We need the vessel of a reusable 100 mL laboratory media bottle, 200,000 a year. Racks for ISO 4796-1 bottles fix it at 56 mm across and 100 mm high. It holds 100 mL below the neck and 120 mL or more brim-full, contents visible, with marks every 10 mL from 20 to 80.

Depths run from the rim:
- **Cap:** GL45, DIN 168-1, pitch 4 mm. Its thread starts 15.5 mm deep and must come free in 2.5 turns. Its skirt ends 21 mm deep.
- **Cap's plug:** 30.36 mm across, sealing 1.2 mm deep with 0.18 mm of squeeze a side.
- **Snap-on pouring ring:** bead 37.6 mm across, 3.6 to 3.9 mm deep. It needs 0.5 mm of catch a side and must peel off by hand.

Closing presses on the rim with about 95 N. Expect steam up to 140 °C, then a cold bench; also −40 °C, washers, ethanol and bleach.

Steam followed by a cold bench calls for low expansion, so the vessel is borosilicate glass, pressed and blown, then annealed. The neck tooling forms the thread, lip and bore together.

A 3.5 mm wall leaves 49 mm inside: about 97 mL below the shoulder at 57 mm, and 135 mL to the brim. The marks are placed from that volume, then printed and fired on the uncut wall.

The bore is 30 mm, which gives the plug its 0.18 mm a side, and a 0.8 mm round leads it in. The neck thread starts 5.5 mm down: 15.5 less 2.5 turns of 4 mm.

For the ring, the lip is 38.6 mm across, 0.5 mm a side over the bead. Its back slopes 35° from the axis, so the bead can ride off again. The groove below is 37.2 mm across, which keeps the bead's load on that slope.

The base is hollow, 1.2 mm off the bench at its middle, and stands on dots 0.25 mm high, which keep scratches and the cold bench off the glass around them.

The model, in CadQuery:

```python
"""Bottle; z = 0 is the bench that it stands on, and the rim is at z = GLASS_H."""

import math
import cadquery as cq

THREAD_D = 45
THREAD_R = THREAD_D / 2
BODY_R, GLASS_H, BORE_R = 28, 100, 15
WALL = 3.5
ROOM_R = BODY_R - WALL
FLOOR_Z = 5
PUSH_UP = 1.2  # hollow of the base
FOOT_R, HEEL_Z = 25.6, 12
SHOULDER_Z = 57
RIDGE_R, RIDGE_Z = 24.8, 63
NECK_R, NECK_Z = 21, 68
COLLAR_R, COLLAR_Z = 23.4, 74.5
THREAD_Z0, THREAD_Z1 = 81, 94.5
RIM_ROUND = 0.8
RIM_R, LIP_R, GROOVE_R = 18.8, 19.3, 18.6
CREST, LIP_H, GROOVE_H = 2.2, 3, 5.3  # depths under the rim: the crest's top and bottom, and the groove's end
BACK = math.tan(math.radians(35))  # from the axis, so that the ring peels off by thumb and strips off its core
DOT_ROWS, DOTS = (17.5, 19.5, 21.5), 40
DOT_R, DOT_H = 0.8, 0.25  # the turned bottom plate joins the dots of each row into one bead
MARKS_ML = range(20, 81, 10)
SCALE_AT, LONG_TICK, SHORT_TICK = 6, 16, 9.5
LINE_W, LINE_DEPTH = 0.5, 0.05  # enamel printed on the uncut wall; drawn as a faint, round-bottomed engraving
LINE_R = LINE_W**2 / (8 * LINE_DEPTH) + LINE_DEPTH / 2
GLASS_BASE = [(0, PUSH_UP), (12, PUSH_UP, 10), (16, DOT_H, 4)]
GLASS_OUTSIDE = [
    (FOOT_R, DOT_H, 4.2), (BODY_R, HEEL_Z, 40), (BODY_R, SHOULDER_Z, 12),  # heel and body
    (RIDGE_R + 0.2, RIDGE_Z - 1, 2), (RIDGE_R - 0.2, RIDGE_Z + 1, 2), (NECK_R, NECK_Z, 4),  # shoulder with its ridge
    (NECK_R, COLLAR_Z - 2.3, 1), (COLLAR_R, COLLAR_Z - 1.2, 1.5), (COLLAR_R, COLLAR_Z + 1.2, 1.5), (NECK_R, COLLAR_Z + 2.3, 1),  # collar
    (NECK_R, THREAD_Z0 - 1, 1), (THREAD_R, THREAD_Z0), (THREAD_R, THREAD_Z1),  # GL45 neck
    (GROOVE_R, GLASS_H - GROOVE_H, 1), (GROOVE_R, GLASS_H - LIP_H - (LIP_R - GROOVE_R) / BACK, 1),  # groove
    (LIP_R, GLASS_H - LIP_H, 1), (LIP_R, GLASS_H - CREST, 4), (RIM_R, GLASS_H, RIM_ROUND),  # lip
]
GLASS_FLOOR = [(0, FLOOR_Z), (ROOM_R - 1.5, FLOOR_Z, 3.5), (ROOM_R, HEEL_Z + 1, 30)]
GLASS_INSIDE = GLASS_FLOOR + [
    (ROOM_R, SHOULDER_Z - 1, 10), (NECK_R - 4, NECK_Z - 1, 10),
    (BORE_R, GLASS_H - 12, 30), (BORE_R, GLASS_H, RIM_ROUND),  # bore that the plug seals in, and the round that leads it in
]


def section(corners):
    """A half section about Z through the corners."""
    profile = cq.Workplane("XZ").moveTo(*corners[0][:2])
    for before, corner, after in zip(corners, corners[1:], corners[2:] + corners[:1]):
        if len(corner) == 2:
            profile = profile.lineTo(*corner)
            continue
        point, radius = cq.Vector(*corner[:2]), corner[2]
        back = (cq.Vector(*before[:2]) - point).normalized()
        ahead = (cq.Vector(*after[:2]) - point).normalized()
        half = back.getAngle(ahead) / 2
        start = point + back * (radius / math.tan(half))
        middle = point + (back + ahead).normalized() * (radius / math.sin(half) - radius)
        end = point + ahead * (radius / math.tan(half))
        profile = profile.lineTo(start.x, start.y).threePointArc((middle.x, middle.y), (end.x, end.y))
    return profile.close()


def ticks():
    """The height of each mark, from the volume inside the glass, and the angle that it spans."""
    room = section(GLASS_FLOOR + [(ROOM_R, SHOULDER_Z), (0, SHOULDER_Z)]).revolve(360, (0, 0, 0), (0, 1, 0))
    volume = room.val().Volume()
    return [(SHOULDER_Z - (volume - 1000 * ml) / (math.pi * ROOM_R**2), SHORT_TICK if ml % 20 else LONG_TICK) for ml in MARKS_ML]


marks = ticks()
low, high = marks[0][0] - LINE_W / 2, marks[-1][0] + LINE_W / 2
line_centre = BODY_R - LINE_DEPTH + LINE_R

bottle = section(GLASS_BASE + GLASS_OUTSIDE + GLASS_INSIDE[::-1]).revolve(360, (0, 0, 0), (0, 1, 0))

# Stipple, each row half a step on from the last
for row, radius in enumerate(DOT_ROWS):
    dots = (
        cq.Workplane("XY", origin=(0, 0, DOT_R))
        .polarArray(radius, row * 180 / DOTS, 360, DOTS)
        .sphere(DOT_R)
    )
    bottle = bottle.union(dots)

upright = (
    cq.Workplane("XY", origin=(0, 0, low))
    .transformed(rotate=(0, 0, SCALE_AT - 90))
    .moveTo(line_centre, 0)
    .circle(LINE_R)
    .extrude(high - low)
)
bottle = bottle.cut(upright)

for level, angle in marks:
    tick = (
        cq.Workplane("XZ")
        .transformed(rotate=(0, SCALE_AT - 90, 0))
        .moveTo(line_centre, level)
        .circle(LINE_R)
        .revolve(angle, (0, 0, 0), (0, 1, 0))
    )
    bottle = bottle.cut(tick)

result = bottle
```
